A lid lock works as a toggle, and this link is its second arm, between the lever's knuckle and the lid. Sizes in mm, measured along the link from the knuckle's pin.

Requirements:

- Pins: hardened 5 mm h6 dowels at 0 and at 20.16, 55 and 65 long, pushed in from the right. They must be fixed in the link and turn in its neighbours.
- At 0 it straddles the knuckle, which is 33 wide with an eye of 4.6 radius, and needs a little side play. When the lock is closed, the knuckle's neck, just as wide, reaches to 9.5 between the link's arms.
- At 20.16 it lies between two lid ears, 56.8 apart inside at that pin.
- When the lock is closed, a flat face of the lever comes to rest on the link's far end, 4.6 from that pin's axis.
- Compression: 550 N with the lid locked on tall samples.
- Black, wiped with ethanol; 1,500 a year.

The link's main load is compression between two parallel pins. Its side view is a plain slot shape with ends of 4.6 mm radius, which also puts the lever's stop at the right distance. An extruded 6061-T6 profile gives that shape; it is sawn to 55.4 mm, which leaves 0.7 mm to each lid ear at the pin.

A slot 34.2 mm wide is milled from the knuckle's end to 12 mm, so the knuckle has 0.6 mm of play each side and its eye 7.4 mm of room in front. The slot's inner corners have a radius of 3.5 mm, as a cutter leaves them. The knuckle's neck sets the slot's depth: with the lock closed it stops 2.5 mm short of the slot's floor, and the corners leave it 0.45 mm each side. What remains is two arms of 10.6 mm, joined by a solid bridge that keeps both pins parallel.

At a pin bore the section is 2 x 10.6 x (9.2 - 5.03) = 88 mm², so 550 N gives 6 MPa.

Each bore is 5.03 mm and narrows to 4.98 mm over the last 6 mm on the left. The long dowels slide in and grip only there.

The part in CadQuery (millimetres):

```python
"""Toggle link."""

from math import dist
import cadquery as cq

KNEE_PIN = (19.5, 164.5)
LINK_PIN = (37, 174.5)
PIN_TIGHT = 4.98
PIN_FREE = 5.03
EYE_R = 4.6
HINGE_X = 27.7
GAP_X = 17.1
PRESS_LAND = 6  # a long pin is tight only at the far end of its bore
LINK_L = dist(KNEE_PIN, LINK_PIN)
LINK_SLOT, LINK_SLOT_R = 12, 3.5


def pin_bore(place):
    """A pin slides in from the right and is pressed only over the last land."""
    tight = (
        cq.Workplane("YZ", origin=(-HINGE_X, 0, 0))
        .moveTo(*place)
        .circle(PIN_TIGHT / 2)
        .extrude(2 * HINGE_X)
    )
    free = (
        cq.Workplane("YZ", origin=(PRESS_LAND - HINGE_X, 0, 0))
        .moveTo(*place)
        .circle(PIN_FREE / 2)
        .extrude(2 * HINGE_X - PRESS_LAND)
    )
    return tight.union(free)


link = (
    cq.Workplane("YZ")
    .center(LINK_L / 2, 0)
    .slot2D(LINK_L + 2 * EYE_R, 2 * EYE_R)
    .extrude(HINGE_X, both=True)
)
gap = (
    cq.Workplane("XY", origin=(0, (LINK_SLOT - 15) / 2, 0))
    .box(2 * GAP_X, LINK_SLOT + 15, 18)
    .edges("|Z")
    .fillet(LINK_SLOT_R)
)

result = link.cut(gap).cut(pin_bore((0, 0))).cut(pin_bore((LINK_L, 0)))
```
